- Job: carry a drone's electronics and span the 114 × 216 mm opening (corners R32) under its body shell.
- Datum: centre of the opening, x across, y to the rear.
- The shell has pilot holes for 2.2 mm screws at (±62.5, ±25).
- Room: 150 mm wide, y from -130 to 116.
- On top: six speed controllers, 40 × 24 mm and 16 g each. Two centre on (±35, 0), lengthwise in x; four lie 68 mm out along lines at 60° to x. M3 standoffs for a circuit board stand at (±20, ±20) and (±22, 79). A radio receiver, 30 × 20 mm, is glued on at (0, -96), lengthwise in x.
- Through it: three 8.2 × 16 mm battery sockets at x = 0 and ±28, y = 94; a service port at (-11, 83); plugs reached from below at x within ±14, y = -66 to -75; 4 mm aerials at (±30, -96).
- Underneath: a foam pad 104 × 24 mm, centred.
- Air up to 56 °C. 1,000 a year.

Everything here mounts on one plane, so a flat sheet does the job, and laser cutting makes its many openings without a tool. Aluminium 5052 also spreads the controllers' heat.

At 136 × 230 mm the sheet laps the opening by 11 mm at the sides and 7 mm at the ends. It is 1.21 mm thick, as the boards are light. The shell lies above it and backs its rim only against a push from below; the weight hangs on the four screws. A 30 N pull on a battery plug, 69 mm behind the rear pair, puts about 165 MPa into the 51 mm of metal left between the openings and screw holes there, even if the sheet bears it alone. 5052-H32 yields at about 190 MPa.

A 70 × 21 mm window takes the three sockets. It joins a 34 × 14 mm one for the service port, and a 40 × 24 mm window at the front gives fingers access to the plugs.

Further windows lie between the controllers. Together the openings cut the sheet from about 97 to 69 g. The band across the middle stays whole, so the foam pad has a full face to stick to.

The edges are brushed, because leads pass them.

The model, in CadQuery:

```python
"""Deck."""

import cadquery as cq

SHEET_THIN = 1.21
CLEAR = {2: 2.2, 2.2: 2.4, 2.5: 2.7, 2.9: 3.2, 3: 3.2, 4: 4.3}
DECK_W, DECK_L, DECK_R, DECK_SCREWS = 136, 230, 40, (62.5, 25)
STACK = 20
STACK_REAR = (22, 79)
SOCKET_Y = 94
SOCKET_PITCH = 28
RECEIVER_AT = (0, -96)
ANTENNA_D = 4
ANTENNA_X = 30


def corners(x, y):
    return [(i * x, j * y) for i in (-1, 1) for j in (-1, 1)]


def standoff_spots():
    return corners(STACK, STACK) + [(i * STACK_REAR[0], STACK_REAR[1]) for i in (-1, 1)]


def antenna_spots():
    return [(i * ANTENNA_X, RECEIVER_AT[1]) for i in (-1, 1)]


def rounded_plate(width, length, radius, y=0):
    return (
        cq.Workplane("XY")
        .center(0, y)
        .rect(width, length)
        .extrude(thickness)
        .edges("|Z")
        .fillet(radius)
    )


thickness = SHEET_THIN

result = (
    rounded_plate(DECK_W, DECK_L, DECK_R)
    # pack sockets reach down through this window
    .cut(rounded_plate(2 * SOCKET_PITCH + 14, 21, 3, SOCKET_Y))
    # service port
    .cut(rounded_plate(34, 14, 3, SOCKET_Y - 9))
    # the plugs of legs, gimbal, fan and switch are reached from below
    .cut(rounded_plate(40, 24, 4, -72))
    .cut(rounded_plate(24, 40, 6, -35))
    .cut(rounded_plate(24, 58, 6, 44))
    .pushPoints(corners(42, 24))
    .slot2D(28, 18)
    .cutBlind(thickness)
    .pushPoints(corners(60, 52))
    .slot2D(36, 9, 90)
    .cutBlind(thickness)
    .pushPoints(corners(47, 93))
    .circle(8)
    .cutBlind(thickness)
    .pushPoints(standoff_spots())
    .circle(CLEAR[3] / 2)
    .cutBlind(thickness)
    .pushPoints(corners(*DECK_SCREWS))
    .circle(CLEAR[2.2] / 2)
    .cutBlind(thickness)
    .pushPoints(antenna_spots())
    .circle(ANTENNA_D / 2 + 0.1)
    .cutBlind(thickness)
)
```
